Two small ball bearings, 6 × 13 × 5, carry the motor shaft of a hip drive. Their outer rings are pressed one after the other into a 12.99 mm bore in an aluminium carrier. Something must set the distance between them.

Taking the near face of the first bearing as zero, the near face of the second lies at 5.6 mm. Each outer ring shows a flat face from 10.8 to 13 mm diameter; inside that are the seal and the inner ring, which must not be touched; the inner ring turns relative to the outer at up to 1,000 rpm. The 6 mm shaft runs through the middle.

The part is dropped in after the first bearing, and takes the push when the second is pressed home. Afterwards it hardly carries anything. It lives in a closed, greased drum. Quantity: 10,000 a year.

A plain ring between the outer rings is all this takes. I turn it from 6061-T6 tube: face it and part it off at 5.6 mm, with little chip. Parting leaves a burr at the bore, right beside the seal, so the rings are then tumbled in batches until both ends are clean. Aluminium matches the carrier, so both grow alike as the drum warms.

The outside is 12.7 mm, 0.29 under the bore, so it drops in freely and can't jam or scrape the bearing seat. The inside is 11.1 mm. Even if the ring lies right over to one side of the bore, its inner edge comes no nearer the axis than 5.4 mm radius, which is just where the outer ring's flat begins. The seals and inner rings stay free.

That leaves a wall of 0.8 mm, or about 30 mm² of section. Every 1 kN of pressing force is then 33 N/mm², far below the alloy's yield.

The part in build123d (millimetres):

```python
"""Bearing spacer."""

from build123d import *

ROTOR_BEARING = (6, 13, 5)
ROTOR_BEARING_ZS = (-13.6, -3)
SPACER = (11.1, 12.7)


def shape_of(points, radius=0):
    """A flat outline; a point's third number is its own corner radius."""
    clockwise = sum(a[0] * b[1] - a[1] * b[0] for a, b in zip(points, [*points[1:], points[0]])) < 0
    with BuildSketch() as outline:
        Polygon(*[p[:2] for p in (points[::-1] if clockwise else points)], align=None)
        for p in points:
            if r := (p[2] if len(p) > 2 else radius):
                fillet(outline.vertices().sort_by_distance((p[0], p[1], 0))[0], r)
    return outline.face()


def turned(points):
    """A body of revolution about z from (r, z) or (r, z, corner radius)."""
    with BuildPart() as body:
        revolve(Plane.XZ * shape_of(points), Axis.Z)
    return body.part


def tube(bore, outside, z0, z1):
    return turned([(bore / 2, z0), (outside / 2, z0), (outside / 2, z1), (bore / 2, z1)])


SPACER_L = ROTOR_BEARING_ZS[1] - ROTOR_BEARING_ZS[0] - ROTOR_BEARING[2]

result = tube(*SPACER, 0, SPACER_L)
```
